Two long lift cylinders stand behind the mast's outer rails. Near the top a bent strap pulls each one towards its rail, and I need the seat that it is pulled against. Two per truck, 300 a year.

Work from the cylinder's axis. The tube is 68 mm in diameter. The rail's flat rear face lies 36 mm ahead and begins 26 mm outboard. The strap is 66 mm high, and its leg passes 34 mm outboard. A moving cross-tie travels up and down 41 mm ahead of the axis, reaching 23 mm outboard, so nothing may stand in its way.

The cylinder pushes up to 44 kN. Take 2 % of that, 0.9 kN, as the sideways force at the seat. The tube is painted steel and is replaced perhaps once in the truck's life.

The seat fills the corner between a round tube and a flat rail, so its outline is easily cut from 20 mm S355 plate. It is a block 16 mm by 21 mm in plan with a hollow of 34.2 mm radius, 0.2 mm larger than the tube's. About 20 mm of arc supports the cylinder.

The front face lies flush with the rail's rear face. That leaves 5 mm to the passing cross-tie. The outboard end stops at 33 mm, 1 mm short of the strap's leg, so the strap can tighten on the tube and not on the block.

Only the outer 7 mm of the block overlaps the rail, and the weld sits there. For 0.9 kN that is enough, because the push acts close to the rail's edge. The 20 mm height sits well within the strap's 66 mm.

The model, in CadQuery:

```python
"""Ram saddle."""

import cadquery as cq

MAST_FRONT = 773
RAIL_W = (175, 160, 145)
RAIL_BACK = [MAST_FRONT - w for w in RAIL_W]
STAGE_STROKE = 2270
MAIN_RAM_AT = (562, 314)
MAIN_RAM = (56, 45, STAGE_STROKE)
RAM_WALL = 6
SADDLE_T = 20

CLAMP_R, CLAMP_BACK = MAIN_RAM[0] / 2 + RAM_WALL, RAIL_BACK[0] - MAIN_RAM_AT[0]


def make_ram_saddle():
    """Holds a main cylinder off the rails, opposite its clamp; the middle stage's lower tie passes before it."""
    bore = cq.Workplane("XY").circle(CLAMP_R + 0.2).extrude(SADDLE_T)
    return (
        cq.Workplane("XY", origin=(20, 12, 0))
        .box(CLAMP_BACK - 20, CLAMP_R - 1 - 12, SADDLE_T, centered=False)
        .cut(bore)
    )


result = make_ram_saddle()
```
